Two pins on a robot's gripper press on a round workpiece from above. This part carries them from the gripper's jaw. Measure x from the jaw's face, y up from the gripper's middle, and z forward from the jaw's centre line.

- Jaw: face 12 mm wide, from y = 10 to 32; two M4 threads at y = 17 and 27, each with a Ø6 centring sleeve 2.5 mm proud
- The gripper's body lies 3 mm behind the jaw's face
- A Ø63 spacer stands along z at x = 55, y = 0, from z = -25.5 to 13.5; the face plate on its front also covers the jaw, up to y = 31.5
- Pins: Ø12, pointing forward from z = 9, at y = 46 and x = 12 and 62; each has a Ø6 spigot 4 mm long and an M4 screw through it that reaches 13 mm behind the seat
- Grip: 125 N along y, shared by the pins, at worst at their tips, 68 mm ahead of the seat
- 700 a year

The pins stand higher than the jaw and reach out from it, so the finger is an L: a heel 10 mm thick on the jaw, and a bar of 16 x 18 mm out to x = 70. At 700 a year it is milled from 6061-T6. The bar's underside, at y = 37, passes 5.5 mm above the spacer and the face plate, and the heel, whose front is at z = 10.5, stays 3 mm behind the plate.

The worst section is the heel just above the jaw. Grip at the pins' tips tilts it with 125 x 77 = 9.6 N m, and their reach bends it with 4 N m. On 10 x 18 mm that makes 18 + 13 = 31 MPa, far below yield. The inner corner has a 5.5 mm radius.

Two Ø6 seats, 3 mm deep, take the jaw's sleeves, which carry the tilt so that the screws only clamp. Each pin gets a Ø6 seat 4.5 mm deep, so that its shoulder lands first, over an M4 thread. The heel is 21 mm wide for its first 5 mm only, which leaves 1 mm to the first pin.

The model, in CadQuery:

```python
"""Upper finger. Here the jaw's face lies at x = -55 and its centre line at z = 28."""

import math
import cadquery as cq

JAW_X = -55
JAW_Y = (10, 32)
JAW_SCREW_Y = (17, 27)
FINGER_Z, FINGER_Y, FINGER_ROOT, FINGER_ENDS = (19, 37), (37, 53), 10, (15, -8)
HEEL_T, HEEL_OUT = 5, 1.5  # where a finger lies on its jaw it is wider
PEG_X = -18
PEG_Y = 46
PEG_APART = 50
PEG_SPIGOT = (6, 4)
SLEEVE_D = 6
SLEEVE_SEAT = 3
CLEARANCE = {2: 2.4, 2.5: 2.9, 3: 3.4, 4: 4.5, 5: 5.5, 6: 6.6}


def tan(degrees):
    return math.tan(math.radians(degrees))


def drilled(d, depth):
    """A blind hole down from z = 0, with the drill's point."""
    return (
        cq.Workplane("XZ")
        .polyline([(0, 0), (d / 2, 0), (d / 2, -depth), (0, -depth - d / 2 / tan(59))])
        .close()
        .revolve(360, (0, 0, 0), (0, 1, 0))
    )


JAW_Z = sum(FINGER_Z) / 2

UPPER_PEGS = (PEG_X - PEG_APART / 2, PEG_X + PEG_APART / 2)
end = FINGER_ENDS[0]
root = JAW_X + FINGER_ROOT
corners = [(JAW_X, JAW_Y[0] + 1), (root, JAW_Y[0] + 1), (root, FINGER_Y[0]), (end, FINGER_Y[0]), (end, FINGER_Y[1]), (JAW_X, FINGER_Y[1])]

part = (
    cq.Workplane("XY", origin=(0, 0, FINGER_Z[0] - HEEL_OUT))
    .polyline(corners)
    .close()
    .extrude(FINGER_Z[1] - FINGER_Z[0] + 2 * HEEL_OUT)
    .edges(cq.selectors.NearestToPointSelector((root, FINGER_Y[0], JAW_Z)))
    .fillet(5.5)
)

for z in (FINGER_Z[0] - 2 * HEEL_OUT, FINGER_Z[1]):
    part = part.cut(
        cq.Workplane("XY")
        .box(end - JAW_X, 3 * FINGER_Y[1], 2 * HEEL_OUT, centered=(False, True, False))
        .translate((JAW_X + HEEL_T, 0, z))
    )

part = (
    part.copyWorkplane(cq.Workplane("XY", origin=(0, 0, FINGER_Z[1])))
    .pushPoints([(x, PEG_Y) for x in UPPER_PEGS])
    .cboreHole(4, PEG_SPIGOT[0], PEG_SPIGOT[1] + 0.5)
)

part = (
    part.copyWorkplane(cq.Workplane("YZ", origin=(JAW_X, 0, JAW_Z)))
    .pushPoints([(y, 0) for y in JAW_SCREW_Y])
    .circle(CLEARANCE[4] / 2)
    .cutBlind(FINGER_ROOT)
)

sleeve_seat = drilled(SLEEVE_D, SLEEVE_SEAT).rotate((0, 0, 0), (0, 1, 0), -90)
for y in JAW_SCREW_Y:
    part = part.cut(sleeve_seat.translate((JAW_X, y, JAW_Z)))

result = part
```
